Four of these, 400 a year, reinforce the mounting holes of a demolition tool's bracket, each sitting in an 80 mm hole through a 15.9 mm steel cheek plate. Each holds a replaceable sleeve of 60 mm outside diameter, pressed in from the inner side, whose flange seats 7 mm inboard of the plate; the flat locking arm of the mounting pin lies 12 mm outboard of it. The sleeve brings up to 47 kN across the axis, and opposite holes must line up so that one pin passes through both.

A 15.9 mm plate alone is a short seat for a pressed sleeve. The boss is 34.9 mm long, from the sleeve's flange to the locking arm. The sleeve ends 1 mm short of the arm, and with the chamfers off, 31.9 mm of it bears. At 47 kN that puts about 25 MPa on the 60 mm bore.

It is turned from S355, which welds readily to the cheek. A 79 mm spigot drops into the 80 mm hole with 1 mm of play, so a mandrel through both cheeks can line up a pair before welding. The bore is first turned to only 58 mm. After welding, each opposite pair is bored in line to the 60 mm drawn, in one setting, and chamfered, which removes what the welding has pulled. Honing would not do, since a hone follows the bore it finds.

Outside, a 96 mm collar overlaps the hole by 8 mm all round. It sets the depth and gives the weld an edge to run along. The wall is 9.5 mm at the spigot and 18 mm at the collar. A 1 mm chamfer at each end of the bore starts the sleeve straight.

The model, in build123d:

```python
"""Cheek boss."""

from collections import namedtuple
from build123d import *

Turned = namedtuple("Turned", "outside inside grooves", defaults=((), ()))
LEAD_IN = 1
PLATE_16 = 15.88
BOSS_HOLE = 80
BOSS_BORE = 60
BOSS_IN = 7
BOSS_OUT = 12
CHEEK_BOSS = Turned([(96, PLATE_16 + BOSS_OUT, 2), (96, PLATE_16, 0), (BOSS_HOLE - 1, PLATE_16, 0), (BOSS_HOLE - 1, -BOSS_IN, 1)],
                    [(BOSS_BORE, PLATE_16 + BOSS_OUT, LEAD_IN), (BOSS_BORE, -BOSS_IN, LEAD_IN)])


def chamfered(turned):
    """The outside and the inside of a turned piece as points (radius, z), from the top down."""
    inside = turned.inside or [(0, turned.outside[0][1], 0), (0, turned.outside[-1][1], 0)]
    ring = [*turned.outside, *reversed(inside)]
    points, broken = [Vector(d / 2, z) for d, z, _ in ring], []
    for k, (point, (_, _, size)) in enumerate(zip(points, ring)):
        ends = [point + (points[n % len(ring)] - point).normalized() * size for n in (k - 1, k + 1)] if size else [point]
        broken.append([(p.X, p.Y) for p in ends])
    count = len(turned.outside)
    return sum(broken[:count], []), sum(broken[count:], [])[::-1]


def groove_mouth(turned, groove):
    """Whether a groove lies outside, and the diameter that it is sunk from."""
    z, root = (groove[0] + groove[1]) / 2, groove[2]
    walls = [(side is turned.outside, a[0]) for side in (turned.outside, turned.inside) for a, b in zip(side, side[1:]) if b[1] < z < a[1]]
    return min(walls, key=lambda wall: abs(wall[1] - root))


def half_section(turned):
    outside, inside = chamfered(turned)
    with BuildSketch(Plane.XZ) as half:
        Polygon(*inside, *outside[::-1], align=None)
        for groove in turned.grooves:
            outer, mouth = groove_mouth(turned, groove)
            air = mouth / 2 + (0.5 if outer else -0.5)
            with Locations(((air + groove[2] / 2) / 2, (groove[0] + groove[1]) / 2)):
                Rectangle(abs(air - groove[2] / 2), groove[1] - groove[0], mode=Mode.SUBTRACT)
    return half.sketch


turned = CHEEK_BOSS

with BuildPart() as part:
    revolve(half_section(turned), Axis.Z)

result = part.part
```
